A small horn antenna hangs beneath two parallel booms of a spacecraft and must look down at a fixed slant. Take y across the booms from midway between them, and z = 0 at their undersides.

- Booms: one M5 screw through each, at y = ±245 mm.
- Horn: its flat back, 86 mm across, is centred at y = −85, z = −74 mm. Its axis points down, leaning 13° toward +y.
- The horn has two M4 screw holes, 26 mm either side of its centre in the y direction, and a cable socket, 11.8 mm across, through its middle.
- Horn and feed weigh 0.4 kg; launch gives 6 g down with 2 g sideways.
- The aim is never adjusted.
- 2 a year.

As the aim never changes, the slant can be folded into the part. One strip of 5052-H32, 44 mm wide and 3.04 mm thick, runs from boom to boom. From the +y boom it falls at 13° to y = −145 mm, which makes the long slope square to the horn's axis. A short steep leg then climbs back to the other boom. Three bends with a 4 mm inside radius do it on a press brake, and no wedge or second bracket is needed.

The weakest place is the 12 mm cable hole behind the horn. At 6 g the horn pulls with 24 N, which bends the strip there with 2.6 N m; the sideways load brings it to about 3.4. With (44 − 12) × 3.04² / 6 = 49 mm³, the stress is 70 MPa, a good third of yield.

The laser cuts all holes in the flat.

The part in FreeCAD (millimetres):

```python
"""Horn strap. Hangs under two booms and aims the horn"""

import math
import FreeCAD as App
import Part
from FreeCAD import Vector

HINGE_Y = 245
HORN_TILT = 13
HORN_Y = -85
STRAP_W, STRAP_T, STRAP_KNEE = 44, 3.04, 222
CLEARANCE = {3: 3.4, 4: 4.5, 5: 5.5, 6: 6.6}
CENTRE = [(0, 0)]


def drill(on, at, d, depth):
    # 1 mm of overshoot at each end
    holes = [Part.makeCylinder(d / 2, depth + 2, Vector(x, y, -depth - 1)) for x, y in at]
    return [hole.transformed(on.toMatrix()) for hole in holes]


def arcs_and_lines(path):
    """A face through corners (one point each) and arcs (three points each), with straight lines between them."""
    edges = []
    for this, then in zip(path, path[1:] + path[:1]):
        if len(this) == 3:
            edges.append(Part.Arc(*this).toShape())
        edges.append(Part.LineSegment(this[-1], then[0]).toShape())
    return Part.Face(Part.Wire(edges))


def folded(line, t, radius, x):
    """The section of a bent sheet: it lies left of the line, with this inside radius at each corner."""
    points = [Vector(x, y, z) for y, z in line]
    ways = [(b - a).normalize() for a, b in zip(points, points[1:])]
    lefts = [Vector(0, -w.z, w.y) for w in ways]
    near, far = [(points[0],)], [(points[0] + lefts[0] * t,)]
    for p, w0, w1, n0, n1 in zip(points[1:], ways, ways[1:], lefts, lefts[1:]):
        reach = radius + t if w0.cross(w1).x > 0 else -radius
        centre = p + (n0 + n1) * (reach / (1 + n0.dot(n1)))
        for side, r in ((near, reach), (far, reach - t)):
            side.append(tuple(centre - n * r for n in (n0, (n0 + n1).normalize(), n1)))
    path = near + [(points[-1],), (points[-1] + lefts[-1] * t,)] + [arc[::-1] for arc in far[::-1]]
    return arcs_and_lines(path)


HORN_SCREWS = [(0, -26), (0, 26)]
HORN_DROP = (STRAP_KNEE - HORN_Y) * math.tan(math.radians(HORN_TILT))
HORN_SEAT = App.Placement(Vector(0, HORN_Y, -STRAP_T - HORN_DROP), App.Rotation(Vector(1, 0, 0), 180 + HORN_TILT))

end, bottom = HINGE_Y + 12, -145
depth = (STRAP_KNEE - bottom) * math.tan(math.radians(HORN_TILT))
line = [(-end, -STRAP_T), (-STRAP_KNEE, -STRAP_T), (bottom, -STRAP_T - depth), (STRAP_KNEE, -STRAP_T), (end, -STRAP_T)]
strap = folded(line, STRAP_T, 4, -STRAP_W / 2).extrude(Vector(STRAP_W, 0, 0))
holes = drill(App.Placement(), [(0, -HINGE_Y), (0, HINGE_Y)], CLEARANCE[5], STRAP_T)
holes += drill(HORN_SEAT, HORN_SCREWS, CLEARANCE[4], STRAP_T)
holes += drill(HORN_SEAT, CENTRE, 12, STRAP_T)
for hole in holes:
    strap = strap.cut(hole)

result = strap
Part.show(result)
```
